A carriage that crosses a gantry has a sheet box over its drive. This is the box's left wall, and a hinged hood over the cutting head hangs on it.

Use y rearward from the middle between the carriage's rails, and z from the floor. The wall lies against the carriage plate's left edge, which spans z = 1138 to 1160 mm up to y = 150 mm. M5 threads are there at z = 1149, y = −113, 112 and 134 mm. The box roof's underside is at z = 1508 mm and its back sheet at y = 320 mm.

The hood closes against y = −240 mm and reaches 27 mm outboard of the plate's edge. It weighs about 5 kg and moves at 1 g. In front of the plate, cover the lifting unit down to z = 960 mm.

A cable chain, 100 mm wide about y = 242 mm, runs through at z = 1455 to 1505 mm. Its other run passes with its top at 1135 mm. 300 a year.

Everything on this wall is accelerated at 1 g, so it is 2 mm 5052 aluminium, laser-cut, bent once and welded into the box.

The front part is full height, from z = 960 to 1508 mm, and covers the lifting unit. At its front edge the sheet turns outward by 27 mm. That flange stiffens the edge that carries the hood, and gives the hood a face to close on.

Behind y = −132 mm the lower edge rises to 1138 mm, flush with the carriage plate. Past the plate, from y = 150 mm, it rises again to 1160 mm. There it clears the chain's lower run by 25 mm.

The upper run needs a way through. A notch open at the top, 106 mm wide and reaching down to z = 1450 mm, leaves 3 mm either side of the chain and 5 mm below it.

Three 5.5 mm holes match the threads in the plate's edge.

The model, in CadQuery:

```python
"""Left box side."""

import cadquery as cq

SHEET = 2
CLEAR = {3: 3.4, 4: 4.5, 5: 5.5, 6: 6.6, 8: 9, 10: 11, 12: 13.5}

GUIDE_25 = dict(rail=(23, 22), block=(48, 84, 40), under=5.5, screw=6, sunk=(7, 11, 9), holes=35, deep=8, nipple=(8, 30))  # HGH25CA
BLOCK_TOP = GUIDE_25["block"][2]
CARRIER = 22
X_SEAT_Z = 1098
X_BELLOWS_HOLES = [(112, 1149), (134, 1149)]
CHAIN = (100, 50)
X_CHAIN_Y = 242
CARRIAGE_HALF = 123
CARRIAGE_Y = (-128, 150)
CARRIAGE_Z = (X_SEAT_Z + BLOCK_TOP, X_SEAT_Z + BLOCK_TOP + CARRIER)
BOX_HALF, BOX_Y, BOX_Z, BOX_LEG_Y = 125, (-239, 322), (960, 1510), -132
BOX_HOLES = [(-113, 1149)]
HEAD_HOOD_HALF = 150


def box_side():
    """The right wall of the carriage box, with the flange that the head hood shuts on. Its rear half passes over the X chain's lower run."""
    (low, top), front, back, step = BOX_Z, BOX_Y[0], BOX_Y[1] - SHEET, CARRIAGE_Y[1]
    middle = (low + top - SHEET) / 2
    flange = (
        cq.Workplane("XY", origin=(0, 0, low))
        .polyline([
            (CARRIAGE_HALF, BOX_LEG_Y),
            (CARRIAGE_HALF, front),
            (HEAD_HOOD_HALF, front),
            (HEAD_HOOD_HALF, front + SHEET),
            (BOX_HALF, front + SHEET),
            (BOX_HALF, BOX_LEG_Y),
        ])
        .close()
        .extrude(top - SHEET - low)
        .edges(cq.selectors.NearestToPointSelector((BOX_HALF, front + SHEET, middle)))
        .fillet(SHEET)
        .edges(cq.selectors.NearestToPointSelector((CARRIAGE_HALF, front, middle)))
        .fillet(2 * SHEET)
    )
    wall_x = (CARRIAGE_HALF + BOX_HALF) / 2
    wall = (
        cq.Workplane("YZ", origin=(CARRIAGE_HALF, 0, 0))
        .polyline([
            (BOX_LEG_Y, CARRIAGE_Z[0]),
            (step, CARRIAGE_Z[0]),
            (step, CARRIAGE_Z[1]),
            (back, CARRIAGE_Z[1]),
            (back, top - SHEET),
            (BOX_LEG_Y, top - SHEET),
        ])
        .close()
        .extrude(BOX_HALF - CARRIAGE_HALF)
        .edges(cq.selectors.NearestToPointSelector((wall_x, step, CARRIAGE_Z[1])))
        .fillet(4)
        .edges(cq.selectors.NearestToPointSelector((wall_x, back, top - SHEET)))
        .fillet(SHEET)
    )
    holes = (
        cq.Workplane("YZ", origin=(BOX_HALF, 0, 0))
        .pushPoints(BOX_HOLES + X_BELLOWS_HOLES)
        .circle(CLEAR[5] / 2)
        .extrude(-SHEET)
    )
    return flange.union(wall).cut(holes)


chain_window = (
    cq.Workplane("YZ")
    .center(X_CHAIN_Y, BOX_Z[1])
    .rect(CHAIN[0] + 6, 2 * CHAIN[1] + 20)
    .extrude(BOX_HALF)
    .edges("|X")
    .fillet(2)
)

result = box_side().cut(chain_window).mirror("YZ")
```
